Current in each pole of a 60 A, 600 V switch must pass from a turning blade, 14 mm wide, to a fixed fuse clip, through this strap and a second one that touches the blade's other face. Taking the clip's M5 screw and the strap's underside as datum, the blade's right face is 6.8 mm to the left and its pivot 26.5 mm up and 14.5 mm out; the pivot is a rivet with a 5 mm shoulder and a 3.5 mm tail, to be held by this strap while a wave washer presses the stack together and the blade turns 60 degrees about ten times a day. The clip is clamped on top, a moulded rib stands 9.4 mm right of the screw, and the rotor's pocket ends 9 mm from the pivot; 9,000 straps are needed a year.

This piece is a conductor, half of a hinge and the rivet's anchor at once. At 9,000 a year I stamp it from 1.5 mm ETP copper with a single bend, and silver plate it so that the rubbing face keeps a low resistance.

The foot is 18 mm wide under the clip. Beside the blade it narrows to 12.8 mm, or 19.2 mm². Even if this strap carried all 60 A, that is 3.1 A/mm², and the second strap takes a share.

The ear is as wide as the blade, 14 mm. Its rounded top reaches 7.2 mm from the pivot, so the rotor's pocket at 9 mm passes it. The 3.6 mm hole admits only the rivet's tail: the 5 mm shoulder stops against the ear, and setting the rivet cannot clamp the blade.

The right edge runs 0.4 mm from the moulded rib. Tightening the screw clockwise turns the strap against that rib, which holds the ear in line with the blade.

CAD program (CadQuery, mm):

```python
"""Hinge contact."""

import cadquery as cq

AXIS_DEPTH = 39
AXIS_Z = 257
BLADE_X = -8.3
BLADE_T = 3
BLADE_W = 14
STRAP_T = 1.5
STRAP_W = 18
RIVET_TAIL = 3.5
UPPER_Z = 230.5
CLIP_SEAT = 26
CLIP_L = 19
STRAP_SEAT = CLIP_SEAT - 2 * STRAP_T

ear = BLADE_X + BLADE_T / 2
seat = STRAP_SEAT + STRAP_T
hole = RIVET_TAIL + 0.1

root, y, half, rise = ear + 2 * STRAP_T, AXIS_Z - UPPER_Z, STRAP_W / 2, AXIS_DEPTH - seat
top = rise + BLADE_W / 2

base = (
    cq.Workplane("XY")
    .center(0, 0.5)
    .rect(STRAP_W, CLIP_L + 1)
    .extrude(STRAP_T)
    .edges("|Z")
    .fillet(1.5)
)
arm = cq.Workplane("XY").box(half - root, y + BLADE_W / 2, STRAP_T, centered=False).translate((root, 0, 0))

# The ear, bent up from the arm
flange = (
    cq.Workplane("XZ", origin=(0, y + BLADE_W / 2, 0))
    .moveTo(half, 0)
    .lineTo(root, 0)
    .tangentArcPoint((ear, 2 * STRAP_T), relative=False)
    .lineTo(ear, top)
    .lineTo(ear + STRAP_T, top)
    .lineTo(ear + STRAP_T, 2 * STRAP_T)
    .tangentArcPoint((root, STRAP_T), relative=False)
    .lineTo(half, STRAP_T)
    .close()
    .extrude(BLADE_W)
    .edges("|X and >Z")
    .fillet(BLADE_W / 2 - 0.5)
)
rivet = (
    cq.Workplane("YZ", origin=(ear, 0, 0))
    .center(y, rise)
    .circle(hole / 2)
    .extrude(STRAP_W / 2, both=True)
)

result = (
    base.union(arm)
    .union(flange)
    .cut(rivet)
    .cut(cq.Workplane("XY", origin=(0, 0, -10)).circle(5.5 / 2).extrude(20))
)
```
